The end of a robot's forearm is a 16 mm wide bar with an 8 mm hole across it. The wrist is a fork that swings on this end. One part on each side of the bar has to bridge the gap and carry the pivot.

From the bar's middle plane, the bar's side is at 8 mm and the fork's wall runs from 13.3 to 17 mm. In the wall sits a 684 bearing (4 × 9 × 4 mm), from 13 to 17 mm. Its inner ring is 5.6 mm across at the face and its outer ring begins at 6 mm. A shoulder screw enters from outside: a 4 mm shoulder, 6 mm long, then 6 mm of M3 thread.

Each side carries up to 40 N at the bearing. The screw must come out for service without disturbing anything else. We need 3,000 a year.

A separate collar lets the forearm stay a 16 mm bar. Milled in one piece with its pivots, the forearm would need stock 26 mm wide.

The collar has a spigot 5 mm long, turned to 8.03 mm and pressed into the bar's hole. A 16 mm shoulder seats on the bar's side, so the press ends at a fixed distance. The shoulder stops 0.8 mm short of the fork's wall. From there a 5.5 mm land reaches to the bearing and touches its inner ring only.

The shoulder screw's last 2 mm sit in a hole reamed to 4 mm, and an M3 thread runs on through the spigot. The screw can therefore come out while the collar stays in the bar.

The weakest place is the root of the 5.5 mm land, round the 4 mm hole: 40 N × 2.5 mm bend it with about 9 MPa. 6061 bar is ample, turned, reamed, tapped and anodised black.

The model, in OpenSCAD:

```openscad
// Wrist collar.

$fn = 96;

BEARING_WIDTH = 4;  // 684
LEAD = 0.1;
PRESS = 0.03;
PIN = 4;
FORE_HALF = 8;
COLLAR_D = 5.5;
COLLAR_H = 0.5;
PIVOT_SHOULDER = 6;
COLLAR_SEAT = [8, 5];
FORK_OUT = 17;
POINT = 0.3;  // a drill's point, in diameters
WRIST_COLLAR = FORK_OUT - BEARING_WIDTH;  // what the pivot's inner ring bears on

flange_d = 16;
thread_d = 3;
foot = FORE_HALF - COLLAR_SEAT[1];
eps = 0.01;

// Revolves a half section of [diameter, height] points about z.
module spin(points) {
    rotate_extrude()
        polygon([for (p = points) [p[0] / 2, p[1]]]);
}

// Its spigot is pressed into the forearm.
module collar_body() {
    spigot_d = COLLAR_SEAT[0] + PRESS;
    shoulder = WRIST_COLLAR - COLLAR_H;
    spin([
        [0, foot],
        [spigot_d - 2 * LEAD, foot],
        [spigot_d, foot + LEAD],
        [spigot_d, FORE_HALF],
        [flange_d - 2 * LEAD, FORE_HALF],
        [flange_d, FORE_HALF + LEAD],
        [flange_d, shoulder - LEAD],
        [flange_d - 2 * LEAD, shoulder],
        [COLLAR_D, shoulder],
        [COLLAR_D, WRIST_COLLAR - LEAD],
        [COLLAR_D - 2 * LEAD, WRIST_COLLAR],
        [0, WRIST_COLLAR]
    ]);
}

// The pilot and thread of a levelling pivot's shoulder screw.
module pivot_hole() {
    sink = PIN + 0.4;
    core = PIN - 0.2;
    depth = PIVOT_SHOULDER - BEARING_WIDTH + 0.3;
    reach = depth + 0.6;

    // reamed pilot, countersunk
    translate([0, 0, WRIST_COLLAR])
        spin([
            [0, eps],
            [0, -reach - POINT * core],
            [core, -reach],
            [core, -depth],
            [PIN, -depth],
            [PIN, -(sink - PIN) / 2],
            [sink, 0],
            [sink, eps]
        ]);

    // thread, right through
    translate([0, 0, foot - eps])
        cylinder(d = thread_d, h = WRIST_COLLAR - foot + 2 * eps);
}

difference() {
    collar_body();
    pivot_hole();
}
```
